- Turns the drive wheel of an automatic truck through ±90°, to the angle its computer asks for.
- Mates with a ring gear: 90 straight teeth, module 3, 22 mm wide, thinned by 0.2 mm, induction-hardened. Centre distance 162 mm, ratio 5:1.
- Sits on a reducer's 20 mm shaft, hanging down, with a 6 x 6 x 22 mm key. Datum is the shaft's 30 mm shoulder; the ring's teeth begin 2 mm below it, and a circlip groove 26.1 mm below.
- 46 Nm rated, 91 Nm peak, reversing constantly.
- Not in an oil bath; some dust.
- Must drop through an 81 mm hole with the motor.
- Yearly need: 150.

Five to one against 90 teeth gives 18 teeth of module 3: 54 mm pitch diameter, 60 mm over the tips, small enough for the 81 mm hole.

Peak torque makes 91 / 0.027 = 3.4 kN at the teeth, and about 165 MPa of bending over the ring's 22 mm. With constant reversing and only grease, the surface needs to be hard and the core tough, so I choose 16MnCr5, hobbed, broached, case-hardened and ground.

It is 26 mm wide, 2 mm beyond the ring at both ends, so the whole ring face stays in mesh if heights vary a little. That also fills the seat down to the circlip. The keyway leaves over 10 mm under the roots.

Thinning the teeth by 0.2 mm, like the ring's, gives 0.4 mm of backlash: 0.17° at the wheel. Less would risk binding where the ring runs out.

The model, in CadQuery:

```python
"""Steering pinion. z = 0 is its lower end, at the circlip; the shaft's shoulder, the brief's datum, meets it at z = 26."""

import math
import cadquery as cq

KEY = {15: (5, 5, 3), 20: (6, 6, 3.5), 30: (8, 7, 4)}  # DIN 6885: width, height, depth in the shaft
RING_MODULE = 3
STEER_TEETH = 18
RING_W = 22
RING_PLAY = 0.2
STEER_SHAFT = 20
STEER_PINION_W = RING_W + 4


def keyway(bore, width):
    """In a hub, toward +x."""
    key_width, height, sunk = KEY[bore]
    return cq.Workplane("XY").box(bore / 2 + height - sunk + 0.3, key_width, width, centered=(False, True, False))


def gear_outline(module, teeth, play):
    """Involute teeth of 20 degrees, one of them centred on +x."""
    pitch_r, pressure = module * teeth / 2, math.radians(20)
    base, tip, root = pitch_r * math.cos(pressure), pitch_r + module, pitch_r - 1.25 * module

    def involute(a):
        return math.tan(a) - a

    def half(r):
        return math.pi / teeth / 2 - play / pitch_r / 2 + involute(pressure) - involute(math.acos(min(base / r, 1)))

    def polar(r, a):
        return (r * math.cos(a), r * math.sin(a))

    radii = [base + (tip - base) * f for f in (0, 0.1, 0.3, 0.6, 1)]
    outline = cq.Workplane("XY").moveTo(*polar(root, -half(root)))
    for k in range(teeth):
        a, b = 2 * math.pi * k / teeth, 2 * math.pi * (k + 1) / teeth
        outline = (
            outline
            .lineTo(*polar(base, a - half(base)))
            .spline([polar(r, a - half(r)) for r in radii[1:]], includeCurrent=True)
            .threePointArc(polar(tip, a), polar(tip, a + half(tip)))
            .spline([polar(r, a + half(r)) for r in radii[-2::-1]], includeCurrent=True)
            .lineTo(*polar(root, a + half(root)))
            .threePointArc(polar(root, (a + b) / 2), polar(root, b - half(root)))
        )
    return outline.close()


def gear(module, teeth, bore, width, play):
    return (
        gear_outline(module, teeth, play)
        .extrude(width)
        .cut(cq.Workplane("XY").circle(bore / 2).extrude(width))
        .edges(cq.selectors.RadiusNthSelector(0))
        .chamfer(0.5)
        .cut(keyway(bore, width))
    )


result = gear(module=RING_MODULE, teeth=STEER_TEETH, bore=STEER_SHAFT, width=STEER_PINION_W, play=RING_PLAY)
```
